The floor of a drone's body is a 2 mm laminate sheet that spans 230 mm between the inner faces of two rails. It drums between two groups of electronics that together weigh under 1 kg. Please design a stiffener that lies across it on the upper side.

Take the middle of the span as datum, x across and y along the body. The floor has 4.1 mm holes at x ±34 and ±102, y 0. A circuit board, 10 mm above the floor, ends at y −10, and a tray, 12 mm above it, begins at y 14. The space above is free for 30 mm. The rails are fitted before this part and stay in place. It works outdoors in drizzle; 20 are needed a year.

Only 24 mm is free between the board and the tray, and the stiffener has to rise past both. A 15 mm square tube with a 1.2 mm wall fits, with 2.5 mm to the board and 6.5 mm to the tray.

Its second moment is (15⁴ − 12.6⁴)/12 = 2,118 mm⁴. A 100 mm wide strip of the 2 mm floor has 67. The tube weighs about 41 g.

It is 229 mm long, so it drops in between the fitted rails with 0.5 mm at each end. Four 4.1 mm holes go through the lower wall only and take blind rivets, since nobody can reach inside. The tube is 6063-T6, sawn, drilled in a jig and anodised against the damp.

The model, in CadQuery:

```python
"""Floor rib. Stiffens the floor between the power board and the flight controller.
The origin is on the tube's axis at mid-span, 7.5 mm above the floor's upper side."""

import cadquery as cq

RIVET_HOLE = 4.1
RAIL = 25
WALL = 1.2
BODY_W = 280
RIB = 15
RIB_RIVET_X = (-102, -34, 34, 102)
INNER_L = BODY_W - 2 * RAIL - 1  # of what lies between the lower rails

rib = (
    cq.Workplane("YZ")
    .rect(RIB, RIB)
    .rect(RIB - 2 * WALL, RIB - 2 * WALL)
    .extrude(INNER_L / 2, both=True)
)

rib_holes = (
    cq.Workplane("XY", origin=(0, 0, -RIB / 2))
    .pushPoints([(x, 0) for x in RIB_RIVET_X])
    .circle(RIVET_HOLE / 2)
    .extrude(5)
)

result = rib.cut(rib_holes)
```
